The connector panel at the back of a robot's base comes off for service and must keep out damp and crumbs when it is back on.

- The box has an opening 116 × 150 mm. Round it runs a ledge 4.5 mm wide, sunk 2 mm below the box's face. The ledge measures 125 × 159 mm outside, with corners of 10.5 mm radius.
- The panel is flat, thin aluminium sheet. Six M4 screws outside the ledge pull it down until it touches the box's face.
- The screws are far apart, so the seal must not push hard enough to bow the panel.
- Daily wiping with damp cloths and mild detergent; room temperature.
- It should survive being opened several times.
- One for each robot, 400 a year.

The panel closes metal to metal, so the sunk ledge fixes the height of the seal at 2 mm. A sponge 3 mm thick is then squeezed by a third every time, however hard the screws are tightened.

Closed-cell EPDM foam suits this. It takes up no water, stands detergent, springs back after opening and pushes only lightly on the thin panel between its screws. A solid rubber ring squeezed this far would push much harder.

The shape is a plain rectangular frame, cut from sheet in one stroke of a steel-rule die. Its strip is 4 mm wide on the 4.5 mm ledge. The outside is 0.3 mm clear of the ledge's wall all round, so it drops in without buckling, and the inner edge stays 0.2 mm back from the opening. It needs no screw holes, because the screws lie outside it.

The model, in FreeCAD:

```python
"""Panel gasket."""

import math
import FreeCAD as App
import Part
from FreeCAD import Vector


def polar(radius, angle, centre=(0, 0)):
    return (centre[0] + radius * math.cos(math.radians(angle)), centre[1] + radius * math.sin(math.radians(angle)))


def box_of(u0, u1, v0, v1, r):
    """The corner circles (u, v, radius) of a rounded rectangle."""
    return [(u1 - r, v1 - r, r), (u0 + r, v1 - r, r), (u0 + r, v0 + r, r), (u1 - r, v0 + r, r)]


GASKET = 3
PANEL_RECESS = box_of(-62.5, 62.5, 15.5, 174.5, 10.5)


def outline(circles, grow=0):
    """The face inside a line wrapped anticlockwise round the corner circles."""
    arcs = []
    for i, (u, v, r) in enumerate(circles):
        start, middle, end = [Vector(*polar(r + grow, 90 * i + turn, (u, v)), 0) for turn in (0, 45, 90)]
        arcs.append(Part.Arc(start, middle, end).toShape())
    edges = []
    for arc, onward in zip(arcs, arcs[1:] + arcs[:1]):
        edges.append(arc)
        edges.append(Part.LineSegment(arc.Vertexes[-1].Point, onward.Vertexes[0].Point).toShape())
    return Part.Face(Part.Wire(edges))


def grown(circles, grow):
    return [(u, v, r + grow) for u, v, r in circles]


circles, width = grown(PANEL_RECESS, -0.3), 4
up = Vector(0, 0, GASKET)
gasket = outline(circles).extrude(up).cut(outline(circles, -width).extrude(up))

result = gasket
Part.show(result)
```
